Each machine has four hinged doors of 5 mm clear acrylic, and each needs something to pull it open by: 48 pieces a year. Two magnet catches hold a door with 15 N each; allow for an impatient pull of 100 N.

The doors have two Ø5.5 holes, 130 mm apart on a vertical line, and the screws come from inside. A whole hand, 100 mm across in a glove, must fit behind the grip with at least 35 mm of depth. The part may stand out up to 60 mm from the door, as the machine's floor space is limited. It is touched all day and seen through the clear door, so it must neither rust nor shed a coating.

Bare hands and a see-through door suggest solid stainless bar with no coating: Ø10 rod of 304, bent twice and polished. Bending needs no special tooling.

The grip's centreline is 48 mm from the door. This leaves 43 mm behind it for the fingers, and the outside is at 53 mm, within the 60 allowed. Bends of 20 mm radius leave 90 mm of straight grip, and the legs are 120 mm apart inside, enough for the glove.

Both ends are tapped M5, 10 mm deep, so the screws come through the door and nothing shows outside. The thread leaves 2.5 mm of wall.

A 100 N pull in the middle, taken as a simple beam of 130 mm, gives 3,250 N·mm on 98 mm³, or 33 MPa.

The model, in CadQuery:

```python
"""Handle."""

import cadquery as cq

PITCH = {3: 0.5, 4: 0.7, 5: 0.8, 6: 1, 8: 1.25, 10: 1.5, 16: 2}


def both(size):
    return (-size, size)


HANDLE_SPAN = 130
HANDLE_OUT = 48
HANDLE_D = 10
HANDLE_BEND = 20


def holes(body, points, d, depth):
    """Holes up into the feet, from z = 0."""
    return body.cut(cq.Workplane("XY").pushPoints(points).circle(d / 2).extrude(depth))


def blind_threads(body, points, m, depth):
    body = holes(body, points, m, depth)
    return holes(body, points, m - PITCH[m], depth + 3 * PITCH[m])


half = HANDLE_SPAN / 2
path = (
    cq.Workplane("YZ")
    .moveTo(-half, 0)
    .lineTo(-half, HANDLE_OUT - HANDLE_BEND)
    .tangentArcPoint((-half + HANDLE_BEND, HANDLE_OUT), relative=False)
    .lineTo(half - HANDLE_BEND, HANDLE_OUT)
    .tangentArcPoint((half, HANDLE_OUT - HANDLE_BEND), relative=False)
    .lineTo(half, 0)
)
handle = cq.Workplane("XY", origin=(0, -half, 0)).circle(HANDLE_D / 2).sweep(path)
handle = blind_threads(handle, [(0, y) for y in both(half)], 5, 10)

result = handle
```
